- A wheel rocker in a mobile robot swings on a level pivot. This part stops its nose at 2° downward, when the floor falls away or the robot is lifted.
- Datum: inner face of the frame's end web, 6 mm steel. Distances run into the bay.
- Pivot axis: 477 mm from the web.
- Nose: its end is 27 mm from the web and 60 mm wide. When level, its flat underside lies 53 mm below the pivot axis.
- Below the nose a steered fork sweeps round. With the rocking included, its top plate comes within 47 mm of the web. The drive motor that it carries comes within 14 mm, but stays at least 160 mm below the pivot axis.
- Load: 1.6 kN downward, with an allowance for shock.
- Quantity: 120 a year.
- Dry indoor air.

The height follows from the angle. At 2° the nose's lower edge lies 53 cos 2° + 450 sin 2° = 68.7 mm below the pivot, and the stop's top edge is set there.

It reaches 45 mm from the web. That puts 18 mm of it under the nose and keeps it just outside the sweep of the fork's top plate. The drive motor passes under it: the root ends 145 mm below the pivot axis, at least 15 mm above the motor.

A bracket cut from 12 mm S355 plate is enough, standing on edge and welded to the web. It tapers from 76 mm at the web to 21 mm at its tip. At 2° the load acts 29 mm out: 1.6 kN x 29 mm = 46 N m on 11,600 mm³, or about 4 MPa. The deep root is there for the length of weld on a thin web, not for the plate's own strength. Laser cutting gives the top edge directly, so nothing is machined.

The model, in build123d:

```python
"""Nose stop.

x runs from the robot's middle toward the end web, whose inner face is at x = 927; the stop reaches back from it, toward -x.
y is the height above the floor; the pivot axis is at x = 450, y = 365. z runs through the plate's thickness.
"""

import math
from build123d import *

SHEET = 2
WEB = 6
BAR = 12
PLATE = 15
WAIST_X = 935
FRAME_X = WAIST_X - SHEET
DRIVE_X = 650
TURN_Z = 268
HUB_SHOULDER = 6
SLEW_HEIGHT = 25
SLEW_Z = TURN_Z + PLATE + HUB_SHOULDER
ROCKER_Z = SLEW_Z + SLEW_HEIGHT
SLEW_SEAT = (294, 2)
DRIVE_PLATE_Z = ROCKER_Z - SLEW_SEAT[1]
PIVOT_X = 200
PIVOT_Z = 365
ROCK = 2
NOSE_X = -250
NOSE_STOP_Z = PIVOT_Z - (PIVOT_Z - DRIVE_PLATE_Z) * math.cos(math.radians(ROCK)) - (PIVOT_X - NOSE_X) * math.sin(math.radians(ROCK))


def contour(points, mode=Mode.ADD):
    """A polygon in the open sketch; a third number rounds that corner."""
    face = Face(Wire.make_polygon([Vector(*p[:2]) for p in points]))
    for radius in sorted({p[2] for p in points if len(p) > 2}):
        spots = [Vector(*p[:2]) for p in points if p[2:] == (radius,)]
        face = face.fillet_2d(radius, [v for v in face.vertices() if any((Vector(v) - s).length < 1e-4 for s in spots)])
    add(face, mode=mode)


with BuildPart() as part:
    with BuildSketch():
        contour([(FRAME_X - WEB, 220), (FRAME_X - WEB, NOSE_STOP_Z), (DRIVE_X - NOSE_X - 18, NOSE_STOP_Z, 2), (DRIVE_X - NOSE_X - 18, 275, 2)])
    extrude(amount=BAR)

result = part.part
```
